- In a bag gripper, an air cylinder is anchored on a narrow arm of the deck. This part stiffens that arm; two go to each cylinder, one on either side.
- Datum: gripper's middle and the deck's top, in mm.
- A rail's upright face stands at x = 88, 80 high. The cylinder's anchor block begins at x = 372 and is 50 high.
- Between them the deck, 10 thick aluminium, is only a strip from y = 41.5 to 70, since the cylinder (75 square) lies in a window beside it.
- The cylinder acts on the block at a height of 28: 1,680 N toward the rail when it grips, 1,870 N away from it when it opens.
- The gripper's mass counts against the robot's payload.
- 4,000 a year.

Left alone, the deck's strip would have to carry the cylinder's force at a lever. From the deck's mid-height that's up to 1,870 N × 33 mm = 62 N m, shared by two strips only 10 mm thick.

A bar 16 mm wide and 30 mm high changes that: its own second moment is 36,000 mm⁴, against 2,400 for the strip. It sits flush with the strip's outer edge, well away from the cylinder.

It's 284 mm long and fills the space from rail to block exactly. Gripping then pushes the block straight into the rail through the bar. When the cylinder opens the jaw, an M8 screw in each end holds rail, rib and block together. Four M6 threads underneath tie it to the deck, so both bend as one.

Sawn flat bar in 6061-T6 needs only drilling and tapping in a jig. It's left bare, like the deck it lies on.

CAD program (FreeCAD, mm):

```python
"""Deck rib. X and Z start from the brief's datum, but Y from the rib's own middle, which lies 62 mm to one side of the gripper's."""

import FreeCAD as App
import Part
from FreeCAD import Vector

PITCH = {3: 0.5, 4: 0.7, 5: 0.8, 6: 1, 8: 1.25, 10: 1.5, 12: 1.75, 16: 2, 20: 2.5, 24: 3}
CLAW_RAIL, CLAW_RAIL_X = (20, 560, 80), 78
TONGUE_W = 140
TONGUE_END = 412
CYLINDER_FOOT = (40, TONGUE_W, 50)
RIB, RIB_SPAN = (16, 30), (CLAW_RAIL_X + CLAW_RAIL[0] / 2, TONGUE_END - CYLINDER_FOOT[0])
RIB_SCREWS = (125, 195, 265, 335)
RIB_END_Z = 12


def pilot_of(d, depth):
    """Diameter and full depth of the drill that starts a tapped hole."""
    pitch = PITCH[d]
    return round(d - pitch, 1), depth + 2 * pitch


def tapped_hole(place, along, d, depth):
    """A tapped hole with its pilot and drill point, from place into the part."""
    pilot_d, pilot_depth = pilot_of(d, depth)
    thread = Part.makeCylinder(d / 2, depth, place, along)
    pilot = Part.makeCylinder(pilot_d / 2, pilot_depth, place, along)
    point = Part.makeCone(pilot_d / 2, 0, 0.3 * pilot_d, place + along * pilot_depth, along)
    return thread.multiFuse([pilot, point])


RIB_ENDS = [(Vector(x, 0, RIB_END_Z), Vector(s, 0, 0)) for x, s in zip(RIB_SPAN, (1, -1))]
RIB_HOLES = [tapped_hole(place, along, 8, 19) for place, along in RIB_ENDS]
RIB_HOLES += [tapped_hole(Vector(x, 0, 0), Vector(0, 0, 1), 6, 13) for x in RIB_SCREWS]
thickness = RIB[1]

plate = Part.makeBox(RIB_SPAN[1] - RIB_SPAN[0], RIB[0], thickness, Vector(RIB_SPAN[0], -RIB[0] / 2, 0))
for hole in RIB_HOLES:
    plate = plate.cut(hole)

result = plate
Part.show(result)
```
